- Links one end of a grab shell to its hinge and to the rod that shuts it. Wet, acidic grain and washing; 80 a year.
- Datum: the hinge's axis and the grab's middle plane; x runs outward from the lips, y up.
- Welds to the shell's side plate, whose outer face is 550 mm from the middle plane.
- Hinge hub: 120 mm across, welded in, from 480 to 530 mm.
- The other shell's hub fills 536 to 586 mm on the same pin.
- Rod pin: 30 mm, at x = 1,040, y = −590. The rod's eye ends at 549 mm, and a second lug holds the pin's inner end.
- The shell's rim runs from about (500, −380) to (1,080, −694).
- Load: the rod pushes 5.6 kN; the hinge pulls 5 kN upward and 5.7 kN sideways.

The side plate is at 550 mm but the hub must stay inside 530 mm, so the arm has to step inward. I cut it from one 10 mm sheet of 304 and crank it 56 mm on the brake, with two opposite 18° bends of 20 mm inner radius. The crank lies between 345 and 165 mm below the hinge. That leaves the 150 mm radius boss flat for its hub, and the lower part flat on the shell.

The step costs strength. The hinge's 5 kN acts 50 mm out of line with the lower part, so 250 N m bends the 377 mm wide section at the lower bend: 40 MPa at 10 mm. The 5.7 kN twists that section too, with about 23 MPa of shear. The blank's edges run square across each bend, so it folds without twisting.

Below, the arm follows the shell's rim to a 62 mm radius lug. The pin hole is cut at 28 mm in the blank, then bored and reamed to 30 mm in line with its partner once the shell is welded. Cut at 30 mm, it would leave no metal for that; at 28 mm there is 1 mm a side to take up what the welding shifts. The partner needs the same, so I ask the second lug's designer to cut that hole at 28 mm too.

The model, in FreeCAD:

```python
"""Right cranked arm. The hinge's axis is at x = y = 0; z = 0 is the lower part's outer face, 560 mm from the grab's middle plane, and z runs inward."""

import math
import FreeCAD as App
import Part
from FreeCAD import Vector

X = Vector(1, 0, 0)
FIT_UP = 0.3
SKIN_Z = -1150
SKIN_FLAT = 300
SKIN_R = 900
SKIN_ANGLE = 58
SKIN_TAIL = 36
SIDE_TOP = -380
ARM_T = 10
LUG = (1040, -590)
LUG_R = 62
BOSS_R = 150
CRANK_Z, CRANK_ANGLE, CRANK_R, CRANK = -345, 18, 20, 56
HINGE_HUB_D = 120
ROD_PIN_D = 30
REAM_STOCK = 2  # on the diameter; bored and reamed out in line with the second lug once the shell is welded


def sin(a): return math.sin(math.radians(a))


def cos(a): return math.cos(math.radians(a))


def polar(r, a): return Vector(r * cos(a), r * sin(a), 0)


def outline(*lobes):
    """Face of a plate, anticlockwise: straight edges through corners (x, y) and round lobes (x, y, radius)."""
    lobes = [(Vector(p[0], p[1], 0), p[2] if len(p) > 2 else 0) for p in lobes]
    pairs = list(zip(lobes, lobes[1:] + lobes[:1]))
    normals = [math.degrees(math.atan2((b - a).y, (b - a).x) - math.acos((r - s) / (b - a).Length)) for (a, r), (b, s) in pairs]
    edges = []
    for ((a, r), (b, s)), now, then in zip(pairs, normals, normals[1:] + normals[:1]):
        edges.append(Part.LineSegment(a + polar(r, now), b + polar(s, now)).toShape())
        if s:
            middle = now + (then - now) % 360 / 2
            edges.append(Part.Arc(b + polar(s, now), b + polar(s, middle), b + polar(s, then)).toShape())
    return Part.Face(Part.Wire(edges))


def k_factor(radius, t): return 0.38 if radius <= t else 0.43 if radius <= 3 * t else 0.5


def allowance(angle, radius, t): return math.radians(abs(angle)) * (radius + k_factor(radius, t) * t)


def bend_run(t, radius, start, *legs_and_angles):
    """Bends (y in the blank, angle, inner radius) and the blank's far edge, from straight legs and the angles between them."""
    y, bends = start, []
    for leg, angle in zip(legs_and_angles[::2], legs_and_angles[1::2]):
        bends.append((y + leg, angle, radius))
        y += leg + allowance(angle, radius, t)
    return bends, y + legs_and_angles[-1]


_middle = 2 * CRANK_R + ARM_T
_slant = (CRANK - _middle * (1 - cos(CRANK_ANGLE))) / sin(CRANK_ANGLE)
CRANK_RISE = _middle * sin(CRANK_ANGLE) + _slant * cos(CRANK_ANGLE)
ARM_HEEL = [(90, SIDE_TOP), (250, -428), (1010, -785)]  # the arm's lower edge on the side plate


def on_skin(inward, along=0, angle=SKIN_ANGLE):
    """A point inside the skin's outer face at an angle of its curve, and so far along the tangent."""
    p = Vector(SKIN_FLAT, SKIN_Z + SKIN_R, 0) + polar(SKIN_R - inward, angle - 90) + polar(along, angle)
    return (p.x, p.y)


def crank_bends(hand): return bend_run(ARM_T, CRANK_R, CRANK_Z, 0, hand * CRANK_ANGLE, _slant, -hand * CRANK_ANGLE, 0)


def blank_arm():
    """From the hinge boss down along the shell's rim to the rod lug. A cranked arm's edges are square across its bends."""
    (first, second), end = crank_bends(1)
    zone, stretch = end - second[0], end - CRANK_Z - CRANK_RISE
    inner = [(64, end), (64, second[0]), (85, CRANK_Z + zone), (85, CRANK_Z)]
    outer = [(490, CRANK_Z - 25), (462, CRANK_Z), (462, CRANK_Z + zone), (286, second[0]), (286, end)]
    face = outline((0, stretch, BOSS_R), *inner, *ARM_HEEL, on_skin(2, SKIN_TAIL), (*LUG, LUG_R), (945, -580), *outer)
    plate = face.extrude(Vector(0, 0, ARM_T))
    plate = plate.cut(Part.makeCylinder((HINGE_HUB_D + FIT_UP) / 2, ARM_T, Vector(0, stretch, 0)))
    return plate.cut(Part.makeCylinder((ROD_PIN_D - REAM_STOCK) / 2, ARM_T, Vector(*LUG, 0)))


blank = blank_arm()
t = ARM_T
bends = crank_bends(1)[0]


def strip(y0, y1):
    return blank.common(Part.makeBox(3e4, y1 - y0, t, Vector(-1.5e4, y0, 0)))


pieces = []
place, edge = App.Placement(), -1e4
for y, angle, radius in bends + [(1e4, 0, 0)]:
    pieces.append(strip(edge, y).transformed(place.toMatrix()))
    if angle:
        edge, centre = y + allowance(angle, radius, t), t + radius if angle > 0 else -radius
        xs = [v.X for v in strip(y, edge).Vertexes]
        x0, x1 = min(xs), max(xs)
        section = Part.Face(Part.makePolygon([
            Vector(x0, y, 0), Vector(x1, y, 0), Vector(x1, y, t), Vector(x0, y, t), Vector(x0, y, 0)]))
        bend = section.revolve(Vector(0, y, centre), X * math.copysign(1, angle), abs(angle))
        pieces.append(bend.transformed(place.toMatrix()))
        place = (place * App.Placement(Vector(0, y, centre), App.Rotation(X, angle))
                 * App.Placement(Vector(0, -edge, -centre), App.Rotation()))

result = pieces[0].multiFuse(pieces[1:]).removeSplitter()
Part.show(result)
```
